Bare steel handles tire the hand, so each handle of these tile nippers gets a soft cover. There are two per tool, 100,000 a year, and one design must fit both.

The datum is the tool's pivot, with x along the handle and z = 0 its mid-plane. The handle is 7 mm thick, with sides sloping 5° from the mid-plane and edges rounded to 1.5 mm. It narrows from 10 mm wide at x = 36 to 6.5 mm at x = 155 and ends at x = 169. Its centre line runs through (36, 12.3), (50, 13.8), (78, 20.5), (98, 18.6), (155, 15.8) and (169, 16.5).

The cover goes on over the handle's end after the tool is riveted. A spring moves beside its inner face, so stay above y = 5 from x = 35 to 50. Beyond x = 80 stay above y = 7.5, to spare the fingers.

It takes a 400 N squeeze from damp, gritty hands and must not creep off.

A rigid cover couldn't pass the handle's S-bend, so this is a soft TPE sleeve. It is moulded round a steel core of the handle's shape and blown off it; the softness that lets it leave the core also lets it go onto the handle.

The bore is 0.2 mm a side smaller than the handle. That stretch, adhesive and the bend itself keep the sleeve from creeping. The outside stands 2 mm proud of the handle's flats and sides, which makes the grip 11 mm thick, and its long edges are rounded to 4.3 mm for the palm.

It starts at x = 35.5, where the last 3 mm thin by 0.7 mm toward the mouth. The inner face stays above y = 5.5 there, clear of the spring, and above y = 10 under the fingers.

A 2 mm hole through the closed end lets the mould hold the core at both ends, and later lets the air out as the sleeve is pushed home.

CAD program (CadQuery, mm):

```python
"""Grip."""

import cadquery as cq

draft_angle = 5
edge_r = 1.5
tang_t = 7
outline = [  # x, y, corner radius
    (-7, 15.5, 17), (-13, -13.5, 3.5), (-31.5, 0, 3), (-31, -25, 14.5),  # boss, throat, jaw
    (-3, -25, 24), (8.5, -10, 20), (11, 2.5, 3), (31, 4.5, 4), (34, 7, 4),  # back of the jaw, shank
    (50, 9, 50), (78, 17, 35), (98, 14.5, 100), (155, 12.5, 80), (169.5, 13.5, 2.9),  # tang, inner edge
    (169, 19.5, 2.9), (155, 19, 80), (98, 22.5, 100), (78, 25.5, 40), (49, 18, 50)]  # tang, outer edge
grip_x, grip_wall, grip_r, grip_draft = 35.5, 2, 4.3, 1.5
collar_l, collar_drop = 3, 0.7  # the grip thins toward its mouth
grip_stretch, vent_d, vent_y, vent_l = 0.2, 2, 16.5, 10  # it is tight on the tang, and the air leaves through its end
end_x = 175


def rounded(corners):
    """A wire through corners (x, y, radius), given anticlockwise."""
    points = [cq.Vector(x, y) for x, y, _ in corners]
    face = cq.Face.makeFromWires(cq.Wire.makePolygon(points, close=True))
    for point, (_, _, r) in zip(points, corners):
        corner = min(face.Vertices(), key=lambda v: (v.Center() - point).Length)
        face = face.fillet2D(r, [corner])
    return face.outerWire()


def tang_plan(amount, start_x):
    """The outline grown by amount, from start_x to the end of the tang."""
    return (
        cq.Sketch()
        .face(rounded(outline).offset2D(amount)[0])
        .push([((start_x + end_x) / 2, 0)])
        .rect(end_x - start_x, 100, mode="i")
    )


def grip_skin():
    """The outside of a grip: the tang's outline grown by the wall, well rounded."""
    half = (
        cq.Workplane("XY")
        .placeSketch(tang_plan(grip_wall, grip_x))
        .extrude(tang_t / 2 + grip_wall, taper=grip_draft)
        .faces(">Z").edges("not <X").fillet(grip_r)
    )
    body, mouth = half.val(), half.faces("<X").val()
    rim = sorted(mouth.Edges(), key=lambda e: e.Center().z)[1:]
    # the first length is laid off on the first face of the body that holds the edge
    first = next(f for f in body.Faces() if any(e.isSame(rim[0]) for e in f.Edges()))
    if first.isSame(mouth):
        body = body.chamfer(collar_drop, collar_l, rim)
    else:
        body = body.chamfer(collar_l, collar_drop, rim)
    return cq.Workplane(obj=body).mirror("XY", union=True)


def grip_core():
    """The room in a grip: the tang's shape, a little slimmer, and the vent at its end."""
    room = (
        cq.Workplane("XY")
        .placeSketch(tang_plan(-grip_stretch, grip_x - 1))
        .extrude(tang_t / 2 - grip_stretch, taper=draft_angle)
        .faces(">Z").edges("not <X").fillet(edge_r - grip_stretch)
        .mirror("XY", union=True)
    )
    vent = (
        cq.Workplane("YZ", origin=(end_x, vent_y, 0))
        .circle(vent_d / 2)
        .extrude(-vent_l)
    )
    return room.union(vent)


skin, core = grip_skin(), grip_core()
result = skin.cut(core)
```
